Between a robot's deck and the payload tray above it there is a gap of 29.5 mm for a laser scanner, and short posts bridge it, 3,000 a year. On a 32 mm circle about the post's axis, the support under the deck has three M4 threads at 30, 150 and 270 degrees, and both plates, each 2.5 mm thick, have two 4.2 mm locating holes at 90 and 210 degrees, which the support closes under the deck and which are open above the tray; a cable comes up the middle through a rubber grommet that stands 2 mm above the deck and is 23.8 mm across. Each post bears up to 550 N, and as it stands in the scanner's view it may be no more than 45 mm wide.

Everything here is decided across the diameter; 550 N on some 730 mm² of aluminium is under 1 MPa. The bore is 24 mm, just enough to drop over the grommet. Outside it comes the ring of 4.5 mm screw holes on the 32 mm circle, with 1.75 mm of metal on either side, and that gives 40 mm outside. A wider post would only hide more from the scanner.

I turn it from 6061 tube and face both ends to 29.5 mm, since this length sets the gap. Long M4 screws pass right through into the support below, so the post needs no threads. Two 4 mm holes hold slotted spring pins, 35 mm long, that project into both plates: 2 mm below, clear of the support, and 3.5 mm above. With two pins on three-fold spacing it fits at one angle only. Upside down it would meet the same holes, but the longer pin ends would then hold it 1 mm off the deck. The outer edges have a 0.4 mm chamfer.

The part in build123d (millimetres):

```python
"""Post."""

import math
from build123d import *

CLEAR = {2.5: 2.9, 3: 3.4, 4: 4.5, 5: 5.5, 6: 6.6}  # ISO 273 clearance holes
EDGE = 0.4
POST_D, POST_H = 40, 29.5
POST_BORE = 24
POST_PCR = 16
POST_SCREW_START = 30
POST_PIN = (4, 35, 0.8)


def circle_of(count, r, start=0, x=0, y=0):
    return [(x + r * math.cos(a), y + r * math.sin(a)) for a in (math.radians(start + 360 * k / count) for k in range(count))]


def post_screws(*posts):
    return [p for x, y in posts for p in circle_of(3, POST_PCR, POST_SCREW_START, x, y)]


def post_pins(*posts):
    """Two pins between the screws, so that a post fits at one angle only."""
    return [p for x, y in posts for p in circle_of(3, POST_PCR, POST_SCREW_START + 60, x, y)[:2]]


def outline(points, plane=Plane.XY):
    """A face inside straight lines."""
    return plane * Face(Wire.make_polygon(points))


def lathe(points, blends=(), radius=1):
    """A half section, radius and height, to be turned about z; the corners with these numbers are rounded."""
    face = outline(points)
    return Plane.XZ * (face.fillet_2d(radius, [face.vertices().sort_by_distance(points[k])[0] for k in blends]) if blends else face)


def post_section(height):
    outer, inner = POST_D / 2, POST_BORE / 2
    return [(inner, 0), (outer - EDGE, 0), (outer, EDGE), (outer, height - EDGE), (outer - EDGE, height), (inner, height)]


with BuildPart() as post:
    revolve(lathe(post_section(POST_H)))
    with Locations(post_screws((0, 0))):
        Hole(CLEAR[4] / 2)
    with Locations(post_pins((0, 0))):
        Hole(POST_PIN[0] / 2)

result = post.part
```
